- Closes the floating bearing station of a tilt axis and backs the spring that loads its bearings. Datum: the sleeve's end face, z = 0, outward positive.
- Sleeve: 140 mm bore, with a 1 mm chamfer at its mouth; six M5 taps on 151 mm, 11 mm deep.
- The bearing's outer ring ends at z = -4 and must stay free to slide.
- Wave spring: 132 to 139.4 mm diameter, gives 300 N at a height of 2.5 mm.
- A 130 mm locknut turns through the middle.
- Heads of the sleeve's own screws reach in to 169 mm diameter.
- A rotor hub, 162 mm in diameter, turns at z = 12.5.
- Greased bearings, 10 to 35 °C. Quantity: 30 a year.

The cap must press on the spring, never on the bearing. Its flange therefore seats on the sleeve, and a 1.5 mm spigot reaches in. That leaves the 2.5 mm at which the spring gives its 300 N.

It is turned from C45 and blackened. The spigot is 139.97 mm in diameter and enters the bore freely, but does not centre there: its own 0.5 mm chamfer leaves the full diameter only down to z = -1, where the chamfer of the sleeve's mouth ends. The screws place the cap, to within the 0.25 mm a side that an M5 has in its 5.5 mm hole. The 132 mm bore leaves a face under nearly the whole width of the spring and clears the locknut by 1 mm a side, and still by 0.75 mm with that play taken up.

The flange is 166 mm across, inside the sleeve's screw heads, and 8 mm thick. That leaves 4.5 mm to the turning hub, and an M5 head standing proud would be 5 mm high. So the heads are sunk 5 mm and lie flush.

The model, in CadQuery:

```python
"""Floating cap."""

import cadquery as cq

BEARING_OD = 140
LIP_D = 132
CAP_D = 166
CAP_T = 8
CAP_SPIGOT = 4
WAVE_H = 2.5
FIT = 0.03
CAP_PCD = 151
EDGE = 0.5

result = (
    cq.Workplane("XY")
    .circle(CAP_D / 2)
    .extrude(CAP_T)
    .edges("%CIRCLE")
    .chamfer(EDGE)
    # spigot
    .faces("<Z")
    .workplane()
    .circle((BEARING_OD - FIT) / 2)
    .extrude(CAP_SPIGOT - WAVE_H)
    .faces("<Z")
    .edges()
    .chamfer(EDGE)
    # bore
    .faces(">Z")
    .workplane()
    .hole(LIP_D)
    .edges("%CIRCLE")
    .edges(cq.selectors.RadiusNthSelector(0))
    .chamfer(EDGE)
    # cap screws
    .faces(">Z")
    .workplane()
    .polarArray(CAP_PCD / 2, 30, 360, 6)
    .cboreHole(5.5, 9.5, 5)
)
```
